The fixed foot of a 20 kg six-axis robot arm. Datum: centre of the underside, z up, y rearward; mm.

- Cell plate: four M20 on a 310 square; two 12 dowels at x ±170, y 120.
- Turning reducer: 200 spigot, face at z 200, twelve M12 on 170 PCD from below. Its case, 270 across, turns at z 258–280.
- Column: 368 across, turns with the case, underside at z 280. Its feeler pin finds a zero notch in the rim's top, at radius 177, 115° from x towards y.
- Central cable tube: 60 diameter, flange face z 178, four M5 on 75 PCD.
- Connector plate: 196 × 224, ten M5, at y 245, centre z 138. Thirteen cables run from there to the tube. Inside the box their clamp takes two M6, at x −48 and −64, y 163, z 110, and an earth lead takes one M6, at x 62, y 160, z 110.
- Sliding stop: track 28 wide, 8 deep, radius 222, ±20° about the rear, top at z 254; keeper with four M6.
- Rolled cover: 360 outside, z 23–253, five M5.
- Loads: 5,100 N m tilting, 2,900 N m about z.
- Coolant mist. Oil must drain and water run off.
- 1,500 a year.

The frame has to join a square foot, a round reducer seat and a connector box stiffly. I cast all three as one piece in ductile iron. At this volume sand cores form the hollows more cheaply than a weldment would.

The body is a drum 320 mm across with a 10 mm wall. Tilting gives 5.1 × 10⁶ / 732,000 = 7 MPa, so stiffness rules, not strength. The 22 mm deck lies between the two given faces, and the M12 screws pass up through it. Above it the drum opens to 330 mm, so the 270 mm case turns freely.

The connector box grows out of the rear, and its roof carries the stop track. A 52 mm hole, thickened to 16 mm, brings the cables into the drum. A shallow sump round the tube leads to a side drain, and a 10 mm weep hole lets water off the deck. The hole's axis is at z 200, which puts its lowest point at z 195, 1 mm under the deck's outer floor at z 196. An axis 2 mm higher would leave 1 mm of water there. The foot, deck, seats, track and box faces are milled.

The part in CadQuery (millimetres):

```python
"""Base frame."""

from math import cos, radians, sin, tan
import cadquery as cq

PITCH = {5: 0.8, 6: 1, 12: 1.5}
CLEARANCE = {12: 13.5, 20: 22}
CORD_GROOVE = (2.7, 1.6)
DRILL_POINT = 140
LEAD_IN = 0.5
NOTCH_DEPTH = 1.5
CARRIER_D, CARRIER_PCD, CARRIER_N, CARRIER_SCREW = 200, 170, 12, 12
FOOT, FOOT_T, ANCHOR_SQUARE = 370, 22, 310
DRUM_D = 360
COVER_T = 0.8
COVER_SCREW_AT = 39
COVER_SCREW_Z = (31, 245)
RIM_D, RIM_Z, RIM_PAD_ANGLE = 368, (254, 278), 235
FRAME_D, FRAME_BORE, DECK_Z = 320, 300, (178, 200)
BOX_W, BOX_Y, BOX_MID, BOX_WINDOW = 200, 245, 138, (156, 184)
PLATE_T = 4
GASKET_SQUEEZED = 2
CLAMP_T = 12
CLAMP_FEET = (48, 64)
TAG_T = 2
SUMP_D = 134
SUMP_DEPTH = 2
CABLE_WAY = (0, FRAME_D / 2, 110)
CABLE_WALL = 16
TUBE_D = 60
TUBE_BORE = 52
TUBE_FLANGE_T = 6
DRAIN_ANGLE = 30
DRAIN_R = 178.5
DRAIN_Z = 187.5
WEEP_ANGLE, WEEP_Z, WEEP_D, WEEP_DEPTH = 150, 200, 10, 20  # water that gets under the column runs off the deck here, behind the base cover
STOP_R = 222
STOP_TRACK = 28
STOP_SLOT = 8
STOP_SHOE = 7
STOP_SWING = 13
BRACKET_T = 4
A1_GAUGE_R = 177
A1_GAUGE_ANGLE = 205 - 90
A1_NOTCH_LENGTH = 36
UP, DOWN, BACK = (0, 0, 1), (0, 0, -1), (0, 1, 0)


def polar(radius, angle, z=0):
    return cq.Vector(radius * cos(radians(angle)), radius * sin(radians(angle)), z)


def evenly(count):
    return [(k + 0.5) * 360 / count for k in range(count)]


def turned(profile):
    """Revolves corners (diameter, height, radius of the corner if it has one)."""
    points = [(corner[0] / 2, corner[1]) for corner in profile]
    section = cq.Sketch().polygon(points + points[:1])
    for (r, z), corner in zip(points, profile):
        if len(corner) > 2:
            section = section.reset().vertices(cq.NearestToPointSelector((r, z, 0))).fillet(corner[2])
    return cq.Workplane("XZ").placeSketch(section.reset()).revolve(360, (0, 0, 0), (0, 1, 0))


def drill(body, spots, way, d, depth, thread=0, thread_depth=0):
    """Drills holes from their mouths; way points out of the material."""
    profile = [(0, 0)]
    if thread:
        profile += [(thread, 0), (thread, -thread_depth), (d, -thread_depth)]
    else:
        profile += [(d, 0)]
    profile += [(d, -depth), (0, -depth - d / 2 / tan(radians(DRILL_POINT / 2)))]
    cutter = turned(profile).val()
    places = [cq.Location(cq.Plane(at, normal=way)) for at in spots]
    return body.cut(cq.Compound.makeCompound([cutter.moved(place) for place in places]))


def tapped(body, spots, way, size, length, grip):
    """Threaded holes for screws of a length, less what they grip."""
    pitch = PITCH[size]
    depth = length - grip + 2 * pitch
    return drill(body, spots, way, size - pitch, depth + 2 * pitch, size, depth)


DRAIN_AT, DRAIN_WAY = polar(DRAIN_R, DRAIN_ANGLE, DRAIN_Z), polar(1, DRAIN_ANGLE)
CLAMP_Y = CABLE_WAY[1] + 3


def cast_base_frame():
    seat = DRUM_D - 2 * COVER_T
    frame = (
        cq.Workplane("XY")
        .rect(FOOT, FOOT)
        .extrude(FOOT_T)
        .edges("|Z")
        .fillet(16)
        .faces(">Z")
        .edges()
        .fillet(4)
    )
    frame = frame.union(turned([
        (0, FOOT_T - 5), (seat, FOOT_T - 5), (seat, 38), (FRAME_D, 42, 8), (FRAME_D, 228, 8), (seat, 238),
        (seat, RIM_Z[0]), (RIM_D, RIM_Z[0], 3), (RIM_D, RIM_Z[1], 3), (0, RIM_Z[1])]))

    # junction box
    frame = frame.union(
        cq.Workplane("XY")
        .box(BOX_W, BOX_Y - 100, RIM_Z[0], centered=(True, False, False))
        .translate((0, 100, 0))
    )
    cavity = (
        cq.Workplane("XY")
        .box(BOX_W - 20, BOX_Y - 20 - FRAME_D / 2, BOX_WINDOW[1] + 10, centered=(True, False, True))
        .edges("|Y")
        .fillet(12)
        .translate((0, FRAME_D / 2, BOX_MID))
    )
    window = (
        cq.Workplane("XY")
        .box(BOX_WINDOW[0], 21, BOX_WINDOW[1], centered=(True, False, True))
        .edges("|Y")
        .fillet(12)
        .translate((0, BOX_Y - 21, BOX_MID))
    )
    frame = frame.cut(cavity).cut(window)

    # hollows below and above the deck
    frame = frame.cut(turned([(0, 0), (FRAME_BORE, 0), (FRAME_BORE - 6, DECK_Z[0], 12), (0, DECK_Z[0])]))
    frame = frame.cut(turned([
        (0, DECK_Z[1] + 4), (216, DECK_Z[1] + 4), (224, DECK_Z[1] - 4), (FRAME_BORE - 3, DECK_Z[1] - 4, 8),
        (FRAME_BORE, 240), (330, 256), (330, RIM_Z[1]), (0, RIM_Z[1])]))

    # cable way and the bosses of its clamp
    cable_way = cq.Workplane("XZ", origin=CABLE_WAY)
    frame = frame.union(cable_way.circle(TUBE_BORE / 2 + 10).extrude(CABLE_WALL))
    frame = frame.cut(cq.Workplane("XZ", origin=CABLE_WAY).circle(TUBE_BORE / 2).extrude(CABLE_WALL))
    for reach in CLAMP_FEET:
        frame = frame.union(cq.Workplane("XZ", origin=(-reach, CLAMP_Y, CABLE_WAY[2])).circle(9).extrude(8))

    # drain boss and rim pad
    frame = frame.union(
        cq.Workplane(cq.Plane(DRAIN_AT, normal=DRAIN_WAY))
        .circle(12)
        .extrude(-(DRAIN_R - FRAME_D / 2 + 4))
    )
    return frame.union(
        cq.Workplane("XY")
        .box(RIM_D / 2 + 0.5 - 175, 48, RIM_Z[1] - RIM_Z[0] - 10, centered=(False, True, False))
        .translate((175, 0, RIM_Z[0] + 5))
        .rotate((0, 0, 0), (0, 0, 1), RIM_PAD_ANGLE)
    )


def stop_track(width, half_angle):
    start, end = 90 - half_angle, 90 + half_angle
    inner, outer = STOP_R - width / 2, STOP_R + width / 2
    first = polar(outer, start)
    return (
        cq.Workplane("XY", origin=(0, 0, RIM_Z[0] - STOP_SLOT))
        .moveTo(first.x, first.y)
        .threePointArc(polar(outer, 90), polar(outer, end))
        .threePointArc(polar(STOP_R, end) + polar(width / 2, end + 90), polar(inner, end))
        .threePointArc(polar(inner, 90), polar(inner, start))
        .threePointArc(polar(STOP_R, start) + polar(width / 2, start - 90), first)
        .close()
        .extrude(STOP_SLOT)
    )


frame = cast_base_frame()

# anchor holes
anchors = [(i * ANCHOR_SQUARE / 2, j * ANCHOR_SQUARE / 2, FOOT_T) for i in (-1, 1) for j in (-1, 1)]
frame = drill(frame, anchors, UP, CLEARANCE[20], FOOT_T + 5)

# carrier seat, oil sump, cable tube seat and O-ring recess
sump_z = DECK_Z[1] - SUMP_DEPTH
recess_d, recess_z = TUBE_D + 2 * CORD_GROOVE[0], DECK_Z[0] + CORD_GROOVE[1]
frame = frame.cut(turned([
    (0, DECK_Z[1] + 4),
    (CARRIER_D + 2 * LEAD_IN, DECK_Z[1] + 4), (CARRIER_D, DECK_Z[1] + 4 - LEAD_IN), (CARRIER_D, DECK_Z[1]),
    (SUMP_D, DECK_Z[1]), (SUMP_D, sump_z),
    (TUBE_D + 2 * LEAD_IN, sump_z), (TUBE_D, sump_z - LEAD_IN), (TUBE_D, recess_z),
    (recess_d, recess_z), (recess_d, DECK_Z[0]), (0, DECK_Z[0])]))

# cable tube screws
frame = tapped(frame, [polar(75 / 2, a, DECK_Z[0]) for a in evenly(4)], DOWN, 5, 16, TUBE_FLANGE_T)

# locating holes
frame = drill(frame, [(side * 170, 120, 0) for side in (-1, 1)], DOWN, 12, 14)

# sump outlet, oil drain and weep hole
frame = drill(frame, [polar(SUMP_D / 2 - 7, DRAIN_ANGLE, sump_z)], UP, 12, 14)
frame = drill(frame, [DRAIN_AT], DRAIN_WAY, 12 - PITCH[12], DRAIN_R - SUMP_D / 2 + 5, 12, 12)
frame = drill(frame, [polar(FRAME_D / 2, WEEP_ANGLE, WEEP_Z)], polar(1, WEEP_ANGLE), WEEP_D, WEEP_DEPTH)

# carrier screws
carrier_spots = [polar(CARRIER_PCD / 2, a, DECK_Z[1]) for a in evenly(CARRIER_N)]
frame = drill(frame, carrier_spots, UP, CLEARANCE[CARRIER_SCREW], DECK_Z[1] - DECK_Z[0] + 0.5)

# zero notch, a 90 degree vee
rise = NOTCH_DEPTH + 2
frame = frame.cut(
    cq.Workplane("YZ", origin=(A1_GAUGE_R - A1_NOTCH_LENGTH / 2, 0, RIM_Z[1] - NOTCH_DEPTH))
    .polyline([(0, 0), (rise, rise), (-rise, rise)])
    .close()
    .extrude(A1_NOTCH_LENGTH)
    .rotate((0, 0, 0), (0, 0, 1), A1_GAUGE_ANGLE)
)

# keeper screws
keeper_spots = [(side * x, STOP_R - 6 + y, RIM_Z[0]) for x, y in ((86, 18), (24, -19)) for side in (-1, 1)]
frame = tapped(frame, keeper_spots, UP, 6, 12, BRACKET_T)

# connector plate screws
plate_spots = [(i * 89, BOX_Y, BOX_MID + j * 75) for i in (-1, 1) for j in (-1, 0, 1)]
plate_spots += [(i * 42, BOX_Y, BOX_MID + j * 102) for i in (-1, 1) for j in (-1, 1)]
frame = tapped(frame, plate_spots, BACK, 5, 16, PLATE_T + GASKET_SQUEEZED)

# earth screw
frame = tapped(frame, [(62, FRAME_D / 2, 110)], BACK, 6, 10, TAG_T)

# clamp screws
frame = tapped(frame, [(-reach, CLAMP_Y, CABLE_WAY[2]) for reach in CLAMP_FEET], BACK, 6, 20, CLAMP_T)

# cover screws
COVER_SPOTS = [(270, COVER_SCREW_Z[0]), *[(90 + side * COVER_SCREW_AT, z) for side in (-1, 1) for z in COVER_SCREW_Z]]
for a, z in COVER_SPOTS:
    frame = tapped(frame, [polar(DRUM_D / 2 - COVER_T, a, z)], polar(1, a), 5, 10, COVER_T)

frame = frame.cut(stop_track(STOP_TRACK, STOP_SHOE + STOP_SWING))

result = frame
```
